- Right-hand door of a two-door outdoor cabinet. It carries the handle and holds the left door shut. 400 a year.
- Datum, mm: x from the cabinet's middle, y back from the door's face, z up from its lower edge.
- Hinges: pins at x 461, y 24; leaves join the door at x 458.25, z 131, 446 and 761.
- Left door: face reaches x −2.5, but x 0.5 at its foot, below z 27; its flange, front at y 15.4, reaches behind this door to x 19.
- Header: underside z 877, upright face y 20.5. Its gutter, y 5.5 to 20.5, has a front edge up to z 887. Roof edge: z 895.
- Threshold: top at z 8, touching the door at y 2 as far as x 170, and 1 mm clear of it from there to the hinges; seal slot at x 146.
- Handle at x 63, z 446: 18 mm bush; 4.8 mm rivets 28 above, 28 below, and 19.8 left and up.
- Latch rods pull at x 63.
- Hand load: 200 N pull, 20 N m twist.

This door must shut on the latch side first, trap its neighbour and lead rain into the gutter. It is laser cut from 2 mm galvanised DX51D and folded; the returns stiffen the 892 mm high skin.

- **Outer return, 19 mm:** takes the hinge leaves.
- **Top return:** ends at y 19, over the gutter, so water drops in. Only a 40 mm wide tab at x 63 reaches the header. The door therefore stops where the rods pull, and can't bind at its hinges.
- **Meeting return:** ends at y 14.8, 0.6 mm ahead of the left door's flange, which it traps. Behind its bend it stops at z 875.5, to pass 1.5 mm under the header.
- **Lower edge:** has no return, because the skin itself shuts on the threshold.
- **Handle hole:** 18.3 mm, close enough to steady the inner end of the bush.
- **Seal slot:** 25 × 5 mm, from z 6 to 11, so 3 mm of it is open above the threshold.

The model, in build123d:

```python
"""Right door."""

from math import cos, radians, sin
from build123d import *

BODY_T = 2.5  # 12 gauge in the nearest stock sheet
DOOR_T = 2  # 14 gauge
DOOR_R = 2 * DOOR_T
WIDTH = 914
WALL = WIDTH / 2
STRIKE = 23  # plane of the front flanges, behind which the rods catch
HEADER_LIP = 877
TOP_LAND_W = 40
SPOT_D = 6
SPOT_DEEP = 0.25
HINGE_SPOT_Y, HINGE_SPOT_PITCH = 13, 52  # on the doors' returns, two to a leaf
DOOR_H, DOOR_RETURN, DOOR_GAP = 892, 19, 5
MID = DOOR_H / 2
MEET_FROM, MEET_TO, MEET_NOTCH = 29, 877, 2  # the returns at the meeting edges
MEET_CLEAR = 1.5  # behind their first bend they pass under the header
STEP_REACH = 19  # the left door's flange behind the right door
SLOT_X, SLOT_Z, SLOT_L, SLOT_H = 146, 8.5, 25, 5
LEAF_T = 1.5
HINGE_PITCH = 315
PIN_D = 5
SOCKET_BORE = 5.5
HINGE_X = WALL + LEAF_T + PIN_D / 2
HINGE_Z = [MID + k * HINGE_PITCH for k in (-1, 0, 1)]
DOOR_EDGE = HINGE_X - SOCKET_BORE / 2 + DOOR_T
HANDLE_X = 63
RIVET_CIRCLE, RIVET_ANGLES, RIVET_HOLE = 28, (90, 135, 270), 4.9
BUSH_D = 18
PLAY, LATCH_PLAY = 0.3, 0.6  # in cut holes; between folded, welded and coated faces
M8_WASHER = 1.6
ROD_FACE = STRIKE + LATCH_PLAY
CAM_T = 4
CAM_BACK = ROD_FACE - M8_WASHER
CAM_FACE = CAM_BACK - CAM_T


def toward(point, length, angle):
    return point[0] + length * cos(radians(angle)), point[1] + length * sin(radians(angle))


def bent(t, *points, r=None):
    """Section of sheet t thick that lies to the left of the path, with inside radius r."""
    r, path = r or t, [Vector(point) for point in points]
    left = [Vector(0, 0, 1).cross(b - a).normalized() for a, b in zip(path, path[1:])]
    turns = list(zip(left[:1] + left, left + left[-1:]))
    other = [p + (a + b) * t / (1 + a.dot(b)) for p, (a, b) in zip(path, turns)]
    with BuildSketch(mode=Mode.PRIVATE) as section:
        Polygon(*path, *other[::-1], align=None)
        for p, q, (a, b) in list(zip(path, other, turns))[1:-1]:
            for corner, radius in zip((p, q) if a.cross(b).Z < 0 else (q, p), (r, r + t)):
                fillet(section.vertices().sort_by_distance(corner)[0], radius)
    return section.sketch


def block(x, y, z):
    """A box between two limits on each axis."""
    low, high = Vector(*map(min, (x, y, z))), Vector(*map(max, (x, y, z)))
    return Pos(low) * Solid.make_box(*(high - low))


def rivet_places():
    return [toward((0, 0), RIVET_CIRCLE, angle) for angle in RIVET_ANGLES]


def door_pan(*meeting_edge):
    """A door that reaches from the cabinet's middle toward +x; meeting_edge is the path of its inner return."""
    inner = DOOR_GAP / 2
    with BuildPart(mode=Mode.PRIVATE) as pan:
        with BuildSketch():
            add(bent(DOOR_T, (inner, 0), (DOOR_EDGE, 0), (DOOR_EDGE, DOOR_RETURN)))
        extrude(amount=DOOR_H - DOOR_R)  # the corner is left open, so that the return passes under the roof's side, which steps in to the wall, as the door swings right back
        with Locations(Plane.YZ.offset(DOOR_EDGE)), Locations(*[(HINGE_SPOT_Y, z) for z in HINGE_Z]), GridLocations(0, HINGE_SPOT_PITCH, 1, 2):
            Cylinder(SPOT_D / 2, 2 * SPOT_DEEP, mode=Mode.SUBTRACT)
        with BuildSketch(Plane.YZ.offset(inner)):
            add(bent(DOOR_T, (DOOR_RETURN, DOOR_H), (0, DOOR_H), (0, MID)))
        extrude(amount=DOOR_EDGE - DOOR_R - inner)
        add(block((HANDLE_X - TOP_LAND_W / 2, HANDLE_X + TOP_LAND_W / 2), (DOOR_RETURN, STRIKE - BODY_T), (DOOR_H - DOOR_T, DOOR_H)))
        add(block((0, inner + MEET_NOTCH), (0, DOOR_RETURN), (MEET_TO, DOOR_H)), mode=Mode.SUBTRACT)
        add(block((0, inner + DOOR_R), (0, DOOR_T), (MEET_FROM, MEET_TO)), mode=Mode.SUBTRACT)
        with BuildSketch(Plane.XZ):  # bend reliefs
            with Locations((inner, MEET_FROM - DOOR_T / 2), (inner, MEET_TO + DOOR_T / 2)):
                SlotOverall(2 * (DOOR_R + DOOR_T), DOOR_T)
        extrude(amount=-DOOR_T, mode=Mode.SUBTRACT)
        with BuildSketch(Plane.XY.offset(MEET_FROM)):
            add(bent(DOOR_T, *meeting_edge, (inner, 0), (HANDLE_X, 0)))
        extrude(amount=MEET_TO - MEET_FROM)
        add(block((-STEP_REACH, inner + DOOR_T), (DOOR_R, STRIKE), (HEADER_LIP - MEET_CLEAR, MEET_TO)), mode=Mode.SUBTRACT)
    return pan.part


with BuildPart() as door:
    add(door_pan((DOOR_GAP / 2, CAM_FACE - 2 * LATCH_PLAY - DOOR_T)))
    with BuildSketch(Plane.XZ):
        with Locations((SLOT_X, SLOT_Z)):
            Rectangle(SLOT_L, SLOT_H)
        with Locations((HANDLE_X, MID)):
            Circle((BUSH_D + PLAY) / 2)
            with Locations(*rivet_places()):
                Circle(RIVET_HOLE / 2)
    extrude(amount=-DOOR_T, mode=Mode.SUBTRACT)

result = door.part
```
